An adjustable beam joins the feet of two rack uprights, and this is the half that lies against the back of one upright's face. From the rack's middle (x), the upright's lower end (z) and the back of its face (y), the upright offers 9 mm holes for M8 screws from the front at (x, z) = (276.5, 17) and (235.5, 40), and 8.4 mm locating holes at (276.5, 40) and (235.5, 17). Its side wall starts at x = 289.5, with a 2 mm inside bend radius. A foot plate fills x 251.5 to 289.5 up to z = 6. The other half slides behind, with M6 threads at x = ±25.4 and ±76.2, z = 15 and 41, and square accessory holes at z = 28. Its horizontal leg runs 2.5 mm above the upright's end and must stop with its tip at x = 112. The corner carries 168 N m, an M10 floor anchor pulls 0.9 kN, and an M6 earth lug needs a place. 4,000 a year, indoors.

168 N m at a corner with a foot plate in the way decides this part. It is a 50 x 50 mm angle in 2 mm sheet with its flange inward, so that a 12 mm hole at x = 205 takes the floor anchor. The flange runs on into the upright, past the inner screw, and is notched at x = 250.5, 1 mm short of the foot plate. Stress peaks beside that screw, so I use S355MC, which folds tightly and still accepts clinch nuts.

The web ends at x = 286.5, clear of the upright's bend. Its M8 clinch nuts let the screws go in from the front. Friction holds about 110 N m; two half-sheared 8 mm pegs take the rest. A third peg, on the flange, stands 1.2 mm high and stops the sliding half at x = 112. An M6 earth stud sits beyond it at x = 160. The overlap screws pass through 7 mm holes. The half is turret punched, folded once and powder coated, with the stud's pad masked.

CAD program (CadQuery, mm):

```python
"""Base beam outer."""

import cadquery as cq

T = 2
R = 2  # inside radius of the bends
BEND = R + T  # what a bend takes of each leg
M6 = 6
M6_COARSE = 7  # where two sliding halves are screwed together
CLINCH_M8 = 10.5  # holes for self-clinching nuts
PEG_D = 8
PEG_H = 1.2
NOTCH_R = 2.5  # in the corners of notches
SQUARE = 9.6  # 9.5 once coated
OPENING = 451
POST_FACE = 66  # reaches in to the 19 inch opening
HALF_W = OPENING / 2 + POST_FACE
SEAT_T = 6
SEAT_L = 38
SEAT_ROOM = 1  # between the foot plate (the seat) and this beam
BEAM_H, BEAM_FLANGE = 50, 50
LAP = 224
BEAM_PITCH, BEAM_SQUARES = 50.8, 6  # square holes in each half
BEAM_ROW = 28  # square holes, from the upright's end
ROW_GAP = 13  # screws each side of them; clear of the bend
LAP_XS = [(i - 1.5) * BEAM_PITCH for i in range(4)]
LAP_HOLES = [(x, BEAM_ROW + side * ROW_GAP) for x in LAP_XS for side in (-1, 1)]
CORNER_XS, CORNER_ZS = (HALF_W - 15, OPENING / 2 + 10), (17, 40)  # from the rack's middle, and from the upright's end
CORNER_HOLES = list(zip(CORNER_XS, CORNER_ZS))  # two M8 screws on one diagonal
CORNER_PEGS = list(zip(CORNER_XS, CORNER_ZS[::-1]))  # two pegs on the other set the frame square and keep it so
BASE_END = HALF_W - BEND - 1  # clear of the upright's inside radius
BASE_NOTCH = (HALF_W - T - SEAT_L - SEAT_ROOM, SEAT_T + SEAT_ROOM)  # the flange runs on past the inner screw, up to the seat
ANCHOR_D, ANCHOR_AT = 12, (205, 20)  # for M10 floor anchors
EARTH_AT = (160, 28)
STOP_AT = ((LAP + PEG_D) / 2, EARTH_AT[1])  # peg that sets 19 inch

squares = [(LAP_XS[0] + i * BEAM_PITCH, BEAM_ROW) for i in range(BEAM_SQUARES)]

# bent sheet: web along Z, flange along Y
beam = (
    cq.Workplane("YZ", origin=(-LAP / 2, 0, 0))
    .moveTo(0, BEAM_H)
    .lineTo(0, BEND)
    .tangentArcPoint((BEND, 0), relative=False)
    .lineTo(BEAM_FLANGE, 0)
    .lineTo(BEAM_FLANGE, T)
    .lineTo(BEND, T)
    .tangentArcPoint((T, BEND), relative=False)
    .lineTo(T, BEAM_H)
    .close()
    .extrude(LAP / 2 + BASE_END)
)

# holes in the web
web = cq.Workplane("XZ")
beam = (
    beam.cut(web.pushPoints(squares).rect(SQUARE, SQUARE).extrude(-T))
    .cut(web.pushPoints(LAP_HOLES).circle(M6_COARSE / 2).extrude(-T))
    .cut(web.pushPoints(CORNER_HOLES).circle(CLINCH_M8 / 2).extrude(-T))
)

# notch for the seat
notch = (
    cq.Workplane("XZ", origin=(BASE_END, 0, 0))
    .rect(2 * (BASE_END - BASE_NOTCH[0]), 2 * BASE_NOTCH[1])
    .extrude(-BEAM_FLANGE)
    .edges("|Y")
    .fillet(NOTCH_R)
)
beam = beam.cut(notch)

# holes in the flange
flange = cq.Workplane("XY")
beam = beam.cut(flange.pushPoints([ANCHOR_AT]).circle(ANCHOR_D / 2).extrude(T))
beam = beam.cut(flange.pushPoints([EARTH_AT]).circle(M6 / 2).extrude(T))

# pegs, pressed out of the sheet
back = cq.Workplane("XZ", origin=(0, T, 0))
beam = (
    beam.union(back.pushPoints(CORNER_PEGS).circle(PEG_D / 2).extrude(T + PEG_H))
    .cut(back.pushPoints(CORNER_PEGS).circle(PEG_D / 2).extrude(PEG_H))
    .union(flange.pushPoints([STOP_AT]).circle(PEG_D / 2).extrude(T + PEG_H))
    .cut(flange.pushPoints([STOP_AT]).circle(PEG_D / 2).extrude(PEG_H))
)

result = beam
```
